- Joins a plastic steering arm to a servo's output shaft. The arm is moulded round it.
- Datum: the shaft's end, z = 0, up.
- Shaft: 23-tooth servo spline, 5.9 mm over the tips and 5.3 at the roots, 4.2 mm long, hardened, with an M3 thread in its end. The arm is pushed on by hand and taken off often.
- Screw: M3 x 6 countersunk, head 5.5 mm. It should lie about level with the arm's top.
- Arm: glass-filled nylon, 11.2 mm wide, from z = -1.0 to 1.7. It must neither turn on the hub nor lift off.
- The case's boss below ends at z = -4.5.
- Torque 1.1 N m at stall, both ways, from a 61 N pull at 18 mm.
- Wet and dusty. 20,000 a year.

A nylon socket would wear on a hard spline that is fitted again and again, so the hub is metal. Aluminium 6061-T6 is light, turns well and is anodised against wet. The 23 teeth are broached 0.03 mm over the shaft's size, which leaves a push fit after anodising.

About 2.9 mm of full spline carries the torque: 1100 / 2.8 mm on 19 mm² is 21 MPa. The socket is 3.8 mm deep and its floor rests on the shaft's end, where the screw clamps it. A 6.1 mm recess at the floor takes the broach's chips.

Outside, a 10.8 mm flange supports the arm from below. Above it come a 7.4 mm waist, a knurled 8.4 mm collar and a 7 mm ring. The knurl stops the arm turning; the waist under the collar stops it lifting. The waist's wall is down to 0.65 mm at the recess, and sees 26 MPa in torsion.

The part in FreeCAD (millimetres):

```python
"""Horn hub. Here z = 0 is its lower end, 3.8 mm below the shaft's end; up is the same."""

import FreeCAD as App
import Part
from FreeCAD import Vector
from math import cos, pi, sin

BREAK = 0.1
SPLINE_TEETH = 23
SPLINE_D = 5.9
SPLINE_ROOT_D = 5.3
SPLINE_LAND = 0.1
HORN_T = 2.7
HUB_D, HUB_FLANGE_H, HUB_RING_D, HUB_SINK_D, HUB_CHAMFER = 10.8, 2.8, 7.0, 6.2, 0.2
HUB_WAIST_D, HUB_WAIST_H, HUB_KNURL_D, HUB_KNURL_H = 7.4, 0.9, 8.4, 1.0
SOCKET_PILOT_D, SOCKET_DEPTH, SOCKET_OVER = 5.2, 3.8, 0.03  # broached over the spline's sizes, to be a push fit once anodised
CHIP_ROOM_D, CHIP_ROOM_H, HUB_HOLE_D = 6.1, 0.5, 3.4
HUB_H = HUB_FLANGE_H + HORN_T


def polar(r, angle):
    return Vector(r * cos(angle), r * sin(angle), 0)


def serration(over=0.0):
    """The corners of the 23-tooth servo spline, with a tooth on +X; over is added to both diameters."""
    pitch, land = 2 * pi / SPLINE_TEETH, SPLINE_LAND / SPLINE_D
    tooth = [(SPLINE_ROOT_D, land - pitch / 2), (SPLINE_D, -land), (SPLINE_D, land), (SPLINE_ROOT_D, pitch / 2 - land)]
    return [polar((d + over) / 2, k * pitch + angle) for k in range(SPLINE_TEETH) for d, angle in tooth]


def turned(points):
    """A solid of revolution about Z from (diameter, height) corners."""
    corners = [Vector(d / 2, 0, z) for d, z in points]
    profile = Part.Face(Part.makePolygon(corners + corners[:1]))
    return profile.revolve(Vector(0, 0, 0), Vector(0, 0, 1), 360)


def hub_outline():
    """The hub's outside as (diameter, height) from its lower end: flange, waist, collar, ring. The collar is knurled, and drawn plain"""
    waist_top = HUB_FLANGE_H + HUB_WAIST_H
    knurl_top = waist_top + HUB_KNURL_H
    return [(HUB_D - 2 * HUB_CHAMFER, 0), (HUB_D, HUB_CHAMFER), (HUB_D, HUB_FLANGE_H), (HUB_WAIST_D, HUB_FLANGE_H), (HUB_WAIST_D, waist_top),
            (HUB_KNURL_D, waist_top), (HUB_KNURL_D, knurl_top), (HUB_RING_D, knurl_top), (HUB_RING_D, HUB_H)]


def hub_blank():
    return turned([(0, 0), *hub_outline(), (0, HUB_H)])


part = hub_blank()

corners = serration(SOCKET_OVER)
socket = Part.Face(Part.makePolygon(corners + corners[:1])).extrude(Vector(0, 0, SOCKET_DEPTH))
part = part.cut(socket)

lead_in = Part.makeCone(SPLINE_D / 2 + BREAK, SOCKET_PILOT_D / 2 - BREAK, (SPLINE_D - SOCKET_PILOT_D) / 2 + 2 * BREAK)
part = part.cut(lead_in)

chip_room = Part.makeCylinder(CHIP_ROOM_D / 2, CHIP_ROOM_H, Vector(0, 0, SOCKET_DEPTH - CHIP_ROOM_H))
part = part.cut(chip_room)

hole = Part.makeCylinder(HUB_HOLE_D / 2, HUB_H)
part = part.cut(hole)

sink_h = (HUB_SINK_D - HUB_HOLE_D) / 2
sink = Part.makeCone(HUB_HOLE_D / 2, HUB_SINK_D / 2, sink_h, Vector(0, 0, HUB_H - sink_h))
part = part.cut(sink)

result = part.removeSplitter()
Part.show(result)
```
